Cables and hoses cross a wafer grinder under its roof, at the front and again in the middle. Design the carrier for them; one design serves both places, so 80 a year are needed.

It hangs from the side of a roof rail, a 40 mm square steel tube. Datum: the middle of that side, at the rail's underside. Side trays feed it from both ends; they begin at x ±650, with their floors 63.1 mm below the datum.

In the middle position three pipes, 32 × 2 mm and 660 long, hang from it at x −360, 0 and 360, 65 mm out from the rail. Lines drop through them to the machine. A few 5 mm leads also leave under the rail near x ±60.

At the front a fan filter begins 137.5 mm from the rail. Allow 100 N for pipes and lines together. Lines must be easy to lay in and to tie down. Dry, filtered air.

Lines are laid in from above, so this is an open channel, 1140 mm long and 130 wide, which leaves 7.5 mm to the fan filter. It is cut by laser from 1.9 mm DC01 and folded twice. Both ends are open toward the side trays.

The back rises in four hangers, each 60 mm wide, that lap 25 mm up the rail for welding. With 100 N acting 65 mm out, they bend at 100 × 65 / (4 × 60 × 1.9² / 6) = 45 MPa. Between them the back is only 30 mm high. That leaves a 33 mm gap under the rail, through which leads can go out near the middle.

Three 28 mm holes match the bore of the pipes, so a line meets no step on its way down. The front tray has the holes too, unused, so that one piece serves both places.

Two rows of 20 × 6 mm slots, 80 mm apart, take cable ties.

CAD program (build123d, mm):

```python
"""Cross tray. x and y start at the brief's datum, with y out from the rail; z = 0 is the underside of the floor, 63.1 below the datum."""

from functools import cache
from math import radians, sin, tan
from build123d import *

CUT = Mode.SUBTRACT
SIDES = (-1, 1)  # left, right
MIDDLE = [(0, 0)]


def grid(us, vs):
    return [(u, v) for u in us for v in vs]


def pair(pitch, about=0):
    return about - pitch / 2, about + pitch / 2


TOP = 2100
SHEET = 1.9
ROOF_SPLIT = 1220
TUBE = 40
RAIL_TOP = TOP - SHEET
TRAY_Z, TRAY_LIP, TIE_SLOT, TIE_PITCH = 1995, 30, (20, 6), 80
CROSS_TRAY, HANGER, HANGER_LAP = (1140, 130, 1140), 60, 25
DROP_PIPE, DROPS = (32, 2, 660), grid((-360, 0, 360), [ROOF_SPLIT - TUBE / 2 - CROSS_TRAY[1] / 2])
WAYS = {"+X": (1, 0, 0), "-X": (-1, 0, 0), "+Y": (0, 1, 0), "-Y": (0, -1, 0), "+Z": (0, 0, 1), "-Z": (0, 0, -1)}


def across(axis, at):
    return {"X": Plane.YZ.offset(at), "Y": Plane.XZ.offset(-at), "Z": Plane.XY.offset(at)}[axis]


def spots(way, at, points):
    """Places on a face that looks that way, each with its z out of the face."""
    return [Location(Plane(across(way[1], at).from_local_coords(tuple(p)), z_dir=WAYS[way])) for p in points]


def outline(axis, at, points):
    corners = []
    for before, here, after in zip(points[-1:] + points[:-1], points, points[1:] + points[:1]):
        p, r = Vector(here[:2]), here[2] if len(here) > 2 else 0
        a, b = (Vector(before[:2]) - p).normalized(), (Vector(after[:2]) - p).normalized()
        half = radians(a.get_angle(b)) / 2
        if r > 0:
            corners.append([p + a * r / tan(half), p + (a + b).normalized() * (r / sin(half) - r), p + b * r / tan(half)])
        else:
            corners.append([p - a * r, p - b * r] if r else [p])
    with BuildSketch(across(axis, at)) as sketch:
        with BuildLine():
            for corner, following in zip(corners, corners[1:] + corners[:1]):
                if len(corner) == 3:
                    ThreePointArc(*corner)
                elif len(corner) == 2:
                    Line(*corner)
                if (following[0] - corner[-1]).length > 1e-6:
                    Line(corner[-1], following[0])
        make_face()
    return sketch.sketch


def prism(axis, start, end, points, mode=Mode.ADD):
    extrude(outline(axis, start, points), amount=end - start, dir=WAYS["+" + axis], mode=mode)


def block(xs, ys, zs, mode=Mode.ADD):
    with Locations(tuple(sum(span) / 2 for span in (xs, ys, zs))):
        Box(*(abs(b - a) for a, b in (xs, ys, zs)), mode=mode)


def boss(axis, start, end, d, points=MIDDLE, mode=Mode.ADD):
    with Locations(*spots("+" + axis, (start + end) / 2, points)):
        Cylinder(d / 2, abs(end - start), mode=mode)


def bore(axis, start, end, d, points=MIDDLE):
    boss(axis, start, end, d, points, CUT)


def bent(line, t):
    """The section of sheet that lies left of a line, bent with an inside radius of one thickness."""
    points = [Vector(p) for p in line]
    runs = [(b - a).normalized() for a, b in zip(points, points[1:])]
    near, far = [], []
    for p, a, b in zip(points, runs[:1] + runs, runs + runs[-1:]):
        turn = a.cross(b).Z
        q = p + Vector(-a.Y - b.Y, a.X + b.X) * t / (1 + a.dot(b))
        radii = (0, 0) if abs(turn) < 1e-9 else (2 * t, t) if turn > 0 else (t, 2 * t)
        near.append((p.X, p.Y, radii[0]))
        far.append((q.X, q.Y, radii[1]))
    return near + far[::-1]


def fold(axis, start, end, line, t=SHEET):
    prism(axis, start, end, bent(line, t))


def tie_slots(length, rows):
    with BuildSketch() as slots:
        with Locations(*grid([0], rows)), GridLocations(TIE_PITCH, 0, 2 * int(length / TIE_PITCH / 2), 1):
            SlotOverall(*TIE_SLOT)
    extrude(slots.sketch, amount=SHEET, mode=CUT)


def roof_tray(length, wide, lip, high, hangers, drops=()):
    """A channel along x that is open from one side. Its back is on y = 0 and rises in hangers, each a place and a width."""
    edges = [-length, *[x for at, w in hangers for x in pair(w, at)], length]
    with BuildPart() as part:
        fold("X", *pair(length), [(0, high), (0, 0), (wide, 0), (wide, TRAY_LIP)])
        for start, end in zip(edges[::2], edges[1::2]):
            prism("Y", 0, SHEET, [(start, TRAY_LIP, 6), (end, TRAY_LIP, 6), (end, high), (start, high)], CUT)
        for side in SIDES * (lip < length):
            block((side * lip / 2, side * length), (wide - 6, wide), (0, TRAY_LIP), CUT)
        tie_slots(length, pair(wide - 50, wide / 2))
        for x, _ in drops:
            bore("Z", 0, SHEET, DROP_PIPE[0] - 2 * DROP_PIPE[1], [(x, wide / 2)])
    return part.part


@cache
def make_cross_tray():
    return roof_tray(*CROSS_TRAY, RAIL_TOP - TUBE - TRAY_Z + HANGER_LAP, [(x, HANGER) for x in sorted(pair(1000) + pair(340))], DROPS)


result = make_cross_tray()
```
